We need the clear top of the light on the robot's mast. Under it sit lamps and a satellite positioning aerial, so light and radio must pass upward.

Heights are from the underside of the light's base. The base is 90 mm across and ends in a flat rim at 23. Its lamp room is 52 across, widened to 60 from 18.8 up to the rim, where a 0.5 bevel opens it to 61. Lamps and leads reach 29.5 high near the middle.

Seawater at 5 MPa, 6.3 in test, acts all round the outside, and the room stays at 1 bar and must stay dry. It also gets sun, spray and slings brushing past. 20 a year.

Clear, radio-transparent and stiff enough in thick section: that is acrylic. It is turned from rod and polished, as a mould for 20 a year makes no sense. Turning leaves tension in the skin, which glue can craze, so the dome must be annealed at about 80 °C and cooled slowly before it is glued.

The roof is 18 mm thick over a room of 52. Taken as a loose disc it bends to 1.26 × 5.0 × (26/18)² = 13 MPa, 17 in the test. Acrylic crazes if it is held at high tension, and about 10 MPa is the usual limit for a lasting load. But the sea also squeezes the roof from the side with its own 5 MPa, 6.3 in the test, which leaves 8 MPa of tension, and 10 in the short test. That will do. The room ends at 32, clear of the leads, and a 4 mm bevel keeps a sharp corner out of the roof's edge.

A spigot of 59.8, 4 long, centres the dome and stops 0.2 short of the bottom, so the broad rim takes the load: 32 kN over 3,440 mm², about 9 MPa in compression. The same rim is the glue joint, which the sea presses shut. The outside is rounded by 21 mm, so slings slip off.

The model, in CadQuery:

```python
"""Beacon dome."""

import cadquery as cq

BEACON_R = 45
BEACON_H = 50
BEACON_ROUND = 21
LAMP_R = 26
LAMP_ROOF = 32
BEACON_SPLIT = 23

result = (
    cq.Workplane("XZ")
    .moveTo(LAMP_R, BEACON_SPLIT - 4)
    .lineTo(LAMP_R + 3.4, BEACON_SPLIT - 4)
    .lineTo(LAMP_R + 3.9, BEACON_SPLIT - 3.5)
    .lineTo(LAMP_R + 3.9, BEACON_SPLIT)
    .lineTo(BEACON_R, BEACON_SPLIT)
    .lineTo(BEACON_R, BEACON_H - BEACON_ROUND)
    .tangentArcPoint((BEACON_R - BEACON_ROUND, BEACON_H), relative=False)
    .lineTo(0, BEACON_H)
    .lineTo(0, LAMP_ROOF)
    .lineTo(LAMP_R - 4, LAMP_ROOF)
    .lineTo(LAMP_R, LAMP_ROOF - 4)
    .close()
    .revolve(360, (0, 0), (0, 1))
)
```
